A key-fetching gantry needs a horizontal beam, 5 a year, along which a 0.7 kg carriage travels 682 mm; a block under the carriage, 68 mm long, runs against a stop at each end of the beam. From the beam's middle and underside, two cradles 48 mm wide hold it at 216 mm left and right, gripping only its lower 19.5 mm, with M4 screws 10 mm up, while the carriage's V wheels, 15.2 mm in diameter, run along both flanks 30 mm up on a 20 mm wide track. A 6 mm belt runs along the top and returns inside the beam, its two strands 12 mm apart about the same 30 mm height, and an idler's fork is held at one end by an M5 screw at that height. The cradles slide on upright rails and bear no weight; a rope carries the beam by a plate under it, 18 mm from the middle.

Wheels and belt ask for grooves, and the cradles' screws can hold in slot nuts, so the beam is a stock 20 x 40 mm V-slot bar in 6063, set on edge and anodised. The lower grooves go to the cradles and the upper ones to the wheels. A 20 x 20 mm bar would give both the same groove.

The upper belt strand lies in the top groove. The lower one passes through the bar's central hollow, so the belt needs no room outside.

The length follows from the travel: 682 + 68 = 750 mm. Strength is no question, since 7 N at the end of the travel, at most 341 + 18 = 359 mm from the rope, makes 2.5 N m. On a section modulus of about 2400 mm³ that is 1 N/mm², and 6063-T6 yields at about 170, which leaves ample room for the weight of the beam and its drives.

The only machining after sawing is one thread, M5 and 10 mm deep, in the upper core at the idler's end. The core of this bar is 4.2 mm, which is the tapping size for M5.

The part in CadQuery (millimetres):

```python
"""Beam.

Its origin is the middle of its length and section, 20 above the underside; y is up, and z runs along it to the idler's end.
The stock bar's two 4.2 cores run right through; only the tapped end of the upper one is drawn.
"""

import cadquery as cq

PITCH = {2: 0.4, 2.5: 0.45, 3: 0.5, 4: 0.7, 5: 0.8, 6: 1}
BAR = 20
BAR_EDGE = 0.5
LIP, GROOVE_DEPTH = 1.8, 6.1
GROOVE = [(4.6, 0), (3.1, 1.5), (3.1, LIP), (5.5, LIP), (5.5, 3.4), (2.8, GROOVE_DEPTH)]
BEAM_LENGTH = 750
BEAM_HOLLOW, BEAM_TAP = [(2.8, -6.1), (6.2, -2.7), (8.2, -2.7), (8.2, 2.7), (6.2, 2.7), (2.8, 6.1)], 10  # the belt returns through it


def both_sides(half):
    """An outline that is symmetric about its second axis, from one half."""
    return list(half) + [(-u, v) for u, v in reversed(half)]


def bore(origin, d, depth):
    return cq.Workplane("XY", origin=origin).circle(d / 2).extrude(-depth)


def tapped(origin, d, depth):
    """A blind thread, drilled 1.6 pitches deeper."""
    return bore(origin, d, depth).union(bore(origin, d - PITCH[d], depth + 1.6 * PITCH[d]))


def vslot_outline(cells=1):
    """V-slot section, 20 wide and 20 times cells high."""
    points = []
    for turn, (length, reach) in enumerate([(1, cells), (cells, 1)] * 2):
        side = [(length * BAR / 2 - BAR_EDGE, 0)]
        for k in range(length):
            side += [(u + BAR * ((length - 1) / 2 - k), d) for u, d in both_sides(GROOVE)]
        side = [(u, reach * BAR / 2 - d) for u, d in side + [(BAR_EDGE - length * BAR / 2, 0)]]
        for _ in range(turn):
            side = [(-v, u) for u, v in side]
        points += side
    return points


beam = (
    cq.Workplane("XY")
    .polyline(vslot_outline(2)).close()
    .polyline(both_sides(BEAM_HOLLOW)).close()
    .extrude(BEAM_LENGTH / 2, both=True)
    .cut(tapped((0, BAR / 2, BEAM_LENGTH / 2), 5, BEAM_TAP))
)

result = beam
```
